- Brings the light of an indicator lamp from a circuit board to the outside of a sealed control panel.
- Measured down from the panel's outer face: hole of 4 diameter, 6 long; top of the board at 38.4, with the lamp on the hole's axis.
- The lamp needs the first 3 mm above the board.
- The joint must keep out water at 4 m depth, 39 kPa.
- Visible in daylight from the poolside; sun and chlorine outside.
- 15,000 a year.

This is a clear rod with a head, moulded in polycarbonate. It is 35 mm long below the panel's face, so its end stops 3.4 mm above the board and leaves the lamp its room.

In the hole it measures 3.96 mm, a gap of 0.02 mm a side that adhesive fills over the full 6 mm. Below that it tapers to 3.4 mm, which lets it leave the mould and slip in easily.

A flange of 5.6 mm, 0.8 mm thick, rests on the panel. Water pressure acts on the head and pushes it onto its seat, with only about 1 N at 4 m. The top rises another 0.5 mm as a shallow cone, so it can be seen from the side.

The gate sits on the flange's edge, where its mark stays out of the light's path.

CAD program (CadQuery, mm):

```python
"""Light pipe."""

import cadquery as cq

BOX_TOP = 256
BOARD_Z = 216

pipe = (
    cq.Workplane("XZ")
    .polyline([
        (0, BOARD_Z + 5 - BOX_TOP),
        (1.7, BOARD_Z + 5 - BOX_TOP),
        (1.98, -6),
        (1.98, 0),
        (2.8, 0),
        (2.8, 0.8),
        (1.5, 1.3),
        (0, 1.3),
    ])
    .close()
    .revolve(360, (0, 0, 0), (0, 1, 0))
)

result = pipe
```
